The moving rod of an electric cylinder connects the piston to the end fitting that carries a ball joint. Their shoulders are 213 mm apart, and both have male M34 x 1.5 spigots, 15 mm long.

A 16 mm ball screw stands inside the rod along most of its length when it is drawn in. The screw's tip carries an 18 mm washer and a plastic guide, which will be turned to suit your bore. Outside, the rod runs through a bronze bush of 40.01 mm and a standard wiper for 40 mm rods, at up to 250 mm/s, in dusty rooms.

Thrust is 1.1 kN steadily and 4 kN at peak. Fully out, the rod also takes 333 N sideways at the ball, 276 mm beyond the bush's middle. Plan for 300 a year.

Bending governs: 333 N x 276 mm is 92 N m at the bush. The rod has to be hollow for the screw, so I start from precision tube of 42CrMo4 with a 32 mm bore, leaving a 4 mm wall.

Each end is threaded M34 x 1.5 for 16 mm, so the 15 mm spigots seat on the faces and not in the thread. Behind it is a 3 mm relief of 34.4 mm, the thinnest section. Even with the whole 92 N m there, the stress is 33 MPa. Both ends are alike, so the rod can't be fitted the wrong way round.

Dust and the wiper call for a hard surface. The outside is ground to 39.92 mm and hard chromed, which adds 0.04 mm and leaves 0.05 mm of play in the bush. Small 0.3 mm chamfers protect the wiper during assembly.

CAD program (FreeCAD, mm):

```python
"""Rod."""

import FreeCAD as App
import Part
from FreeCAD import Vector

EDGE = 0.5  # lead-in chamfer
ROD_D, ROD_PLAY, ROD_ID, ROD_L = 40, 0.08, 32, 213
ROD_THREAD = 34
ROD_TAP = 16
RELIEF_W = 3


def turned(profile):
    """A half section of (radius, z) corners, revolved about Z."""
    points = [Vector(x, 0, z) for x, z in profile]
    section = Part.Face(Part.makePolygon(points + points[:1]))
    return section.revolve(Vector(0, 0, 0), Vector(0, 0, 1), 360)


def rod_mouth():
    """One end of the tube, from the face inward: lead-in, thread, relief."""
    t = ROD_THREAD / 2
    return [
        (t + EDGE, 0),
        (t, EDGE),
        (t, ROD_TAP),
        (t + 0.2, ROD_TAP),
        (t + 0.2, ROD_TAP + RELIEF_W),
        (ROD_ID / 2, ROD_TAP + RELIEF_W),
    ]


r = (ROD_D - ROD_PLAY) / 2
rod = turned([
    (r - 0.3, 0),
    (r, 0.3),
    (r, ROD_L - 0.3),
    (r - 0.3, ROD_L),
    *[(x, ROD_L - z) for x, z in rod_mouth()],
    *reversed(rod_mouth()),
])

result = rod
Part.show(result)
```
